A trim piece must cover the step where a robot's upper arm leaves its shoulder casting. Heights count from the shoulder axis. The casting's neck is 160 mm across and ends at 174 mm; a tube 146 mm across rises from it. Twelve flush screws in the neck at 155 mm are to be hidden. Below 152 mm another cover continues the skin with an oval edge, 194 mm wide and 186 deep, whose centre lies 7 mm toward the front. At the back of the neck, at 168 mm, there is one M3 thread. The piece comes down over the tube's free end and must come off again for repairs. It carries no load but gets knocked; 300 are made a year.

The skin has to run from an off-centre oval to a round tube within 38 mm. That is an awkward shape to cut and an easy one to mould, so it is PC-ABS, tough and coloured right through. It is a closed ring, because it can be threaded over the tube and then shows no joint.

The wall is 2.5 mm. The lower edge repeats the oval of the cover beneath, and the top closes in to 156 mm across with a 146.3 mm hole, so it slides on the tube with 0.15 mm all round.

One screw at the back is enough for a part without load. A square boss, 11 mm wide, bears on the neck round the screw, so that tightening doesn't dent the skin, and a well takes the screw's head. The well is only 2.5 mm deep, and a cap screw's head, 3 mm high, would stand 0.5 mm out of the skin. The screw is therefore an M3 x 8 button head screw (ISO 7380), whose head is 1.65 mm high and 5.7 mm across, and so lies within the 6.4 mm well. The well lies across the mould's opening direction and needs a side core.

The model, in build123d:

```python
"""Root collar."""

from functools import cache
from build123d import *

ROOT_NECK_R = 80
TUBE_D = 146
SADDLE_ROWS = [(44, -14, 126, 105), (71, -12, 118, 102), (98, -10, 110, 98), (125, -8, 103, 95), (152, -7, 97, 93)]
COLLAR_ROWS = [SADDLE_ROWS[-1], (168, -6, 93, 91), (181, -3, 87, 86), (190, 0, 78, 78)]
SADDLE_SCREW_Z, ROOT_COLLAR_SCREW_Z, COVER_BOSS_W = 146, 168, 11
CAP_WALL = 2.5
CLEAR = {3: 3.4, 4: 4.5, 5: 5.5, 6: 6.6, 8: 9, 10: 11, 12: 13.5}
HEAD = {3: 5.5, 4: 7, 5: 8.5, 6: 10, 8: 13, 10: 16, 12: 18}
ABOVE = Location()


def spin(degrees):
    return Rot(0, 0, degrees)


def radial(r, degrees, z):
    """Places on a cylinder, each looking outward."""
    return [spin(a) * Pos(r, 0, z) * Rot(0, 90, 0) for a in degrees]


def turned(outline, at=ABOVE, corner=chamfer):
    """A solid of revolution about z; a third number in a corner (radius, z) breaks it."""
    with BuildPart() as solid:
        with BuildSketch(Plane.XZ) as section:
            with BuildLine():
                Polyline(*[p[:2] for p in outline], close=True)
            make_face()
            for r, z, size in [p for p in outline if len(p) == 3]:
                corner(section.vertices().sort_by_distance((r, z, 0))[0], size)
        revolve(axis=Axis.Z)
    return at * solid.part


def ring(bore, d, z0, z1, at=ABOVE):
    return turned([(bore / 2, z0), (d / 2, z0), (d / 2, z1), (bore / 2, z1)], at)


def oval(rows, wall=0):
    """A smooth limb along z through oval sections."""
    with BuildPart() as limb:
        for z, offset, deep, wide in rows:
            with BuildSketch(Plane.XY.offset(z)):
                with Locations((0, offset)):
                    if max(row[3] - row[2] for row in rows) > 0:
                        Ellipse(wide - wall, deep - wall, rotation=90)
                    else:
                        Ellipse(deep - wall, wide - wall)
        loft()
    return limb.part


SADDLE_SCREW, ROOT_COLLAR_SCREW = [radial(ROOT_NECK_R, [90], z)[0] for z in (SADDLE_SCREW_Z, ROOT_COLLAR_SCREW_Z)]  # at the back


def hollowed(outside, rooms):
    with BuildPart() as shell:
        add(outside)
        for room in rooms:
            add(room, mode=Mode.SUBTRACT)
    return shell.part


def cover_boss(screw, top):
    """Inside a cover of the arm root, it bears on the neck under that screw"""
    with BuildPart() as boss:
        with BuildSketch(Plane.XY.offset(top)):
            with Locations((0, ROOT_NECK_R + (screw.position.Z + COVER_BOSS_W / 2 - top) / 100)):
                Rectangle(COVER_BOSS_W, COVER_BOSS_W, align=(Align.CENTER, Align.MIN))
        extrude(amount=screw.position.Z - COVER_BOSS_W / 2 - top, taper=0.6)
    return boss.part


def cover_screw_well(screw, length=COVER_BOSS_W):
    bore, well = CLEAR[3] / 2, HEAD[3] / 2 + 0.45
    return turned([(0, 0), (bore, 0), (bore + 0.05, CAP_WALL), (well, CAP_WALL), (well + (length - CAP_WALL) / 50, length), (0, length)], screw)


def under_roof(rows):
    """The room in an oval collar."""
    low, high = rows[0][0], rows[-1][0]
    return oval([(z - CAP_WALL * ((z - low) / (high - low)) ** 3, *rest) for z, *rest in rows], CAP_WALL)


def root_collar_form():
    low, high = COLLAR_ROWS[0][0], COLLAR_ROWS[-1][0]
    return oval(COLLAR_ROWS), [hollowed(under_roof(COLLAR_ROWS), [cover_boss(ROOT_COLLAR_SCREW, high)]), ring(0, TUBE_D + 0.3, low, high)]


@cache
def make_root_collar():
    outside, rooms = root_collar_form()
    return hollowed(outside, [*rooms, cover_screw_well(ROOT_COLLAR_SCREW)])  # for a button head; a cap screw's would stand out of the skin


result = make_root_collar()
```
